- Carries a keyboard, 360 × 135 mm and 28 mm high, in a pull-out drawer.
- Datum: drawer front's outer face, cabinet centreline, and the top of the shelf below.
- Drawer front: 1.5 mm sheet, to which the tray is welded.
- Slides: one on each side, 35 mm high, its runner's mounting face 206 mm from the centreline. M4 threads lie 38 mm above the shelf, 89 and 369 mm behind the datum.
- Room: 111 mm of height above the shelf, and 450 mm of depth.
- The drawer travels 260 mm. Users rest their hands on it while typing.
- The keyboard must not slide off the back. 100 a year.

The slides set the width: 412 mm outside, which leaves ample room beside a 360 mm keyboard. The tray is 1.5 mm DC01 sheet, laser cut, folded, welded to the drawer front and powder-coated.

Its bottom lies 6 mm above the shelf, so it runs free. The sides are folded up 60 mm. They cover the whole height of the slides, whose upper edge is about 50 mm above the tray's bottom, and they stiffen the tray along its length against resting hands. Four 4.5 mm holes take the runners' M4 screws.

A rear lip 30 mm high keeps the keyboard in. It is lower than the sides, so the keyboard's cable passes over it easily. The tray is 405 mm deep, which backs the runners over nearly their full length and stays inside the 450 mm available.

The model, in build123d:

```python
"""Keyboard tray. y = 0 is the drawer front's outer face; z = 0 is the tray's underside, 6 above the shelf. TRAY_LOW and SLIDE_Z are heights above the floor."""

from build123d import *

SHEET, BEND_R = 1.5, 1.5
TRAY_W, TRAY_L, TRAY_LOW, TRAY_H = 412, 405, 936, 60
SLIDE_Z = 968
SLIDE_HOLES = (35, 315)
SLIDE_Y = 54
X = Vector(1, 0, 0)
Z = Vector(0, 0, 1)
UP = (Align.CENTER, Align.CENTER, Align.MIN)
CUT = Mode.SUBTRACT


def outline(corners):
    """Sketch through corners (a, b) or (a, b, radius)."""
    with BuildSketch(mode=Mode.PRIVATE) as sketch:
        points = [c[:2] for c in corners]
        area = sum(p[0] * q[1] - q[0] * p[1] for p, q in zip(points, points[1:] + points[:1]))
        Polygon(*(points if area > 0 else points[::-1]), align=None)
        for a, b, radius in (c for c in corners if len(c) > 2):
            fillet(sketch.vertices().sort_by_distance((a, b, 0))[0], radius)
    return sketch.sketch


def folded(line, t=SHEET, radius=BEND_R):
    """Section of sheet that lies to the left of a line, with its bends."""
    points = [Vector(*p) for p in line]
    ways = [(b - a).normalized() for a, b in zip(points, points[1:])]
    near, far = [], []
    for p, a, b in zip(points, [ways[0], *ways], [*ways, ways[-1]]):
        q, turn = p + Z.cross(a + b) * (t / (1 + a.dot(b))), a.cross(b).Z
        radii = [(radius + t,), (radius,)][::1 if turn > 0 else -1] if abs(turn) > 0.01 else [(), ()]
        near.append((p.X, p.Y, *radii[0]))
        far.append((q.X, q.Y, *radii[1]))
    return near + far[::-1]


def prism(section, axis, start, end, mode=Mode.ADD, draft=0):
    """Extrudes corners or a sketch along x (y, z), y (x, z) or z (x, y)."""
    plane = {"x": Plane.YZ.offset(start), "y": Plane.XZ.offset(-end), "z": Plane.XY.offset(start)}[axis]
    extrude(plane * (outline(section) if isinstance(section, list) else section), end - start, dir=plane.z_dir, taper=draft, mode=mode)


def bosses(places, along, d, length, mode=Mode.ADD):
    with Locations(*[Plane(p, z_dir=along).location for p in places]):
        Cylinder(d / 2, length, align=UP, mode=mode)


def holes(places, along, d, depth):
    bosses(places, along, d, depth, CUT)


x = TRAY_W / 2
with BuildPart() as tray:
    prism(folded([(-x, TRAY_H), (-x, 0), (x, 0), (x, TRAY_H)]), "y", SHEET, TRAY_L - 4)
    prism(folded([(TRAY_L - 20, 0), (TRAY_L, 0), (TRAY_L, TRAY_H / 2)]), "x", 4 - x, x - 4)
    holes([(-x, SLIDE_Y + y, SLIDE_Z - TRAY_LOW) for y in SLIDE_HOLES], X, 4.5, TRAY_W)

result = tray.part
```
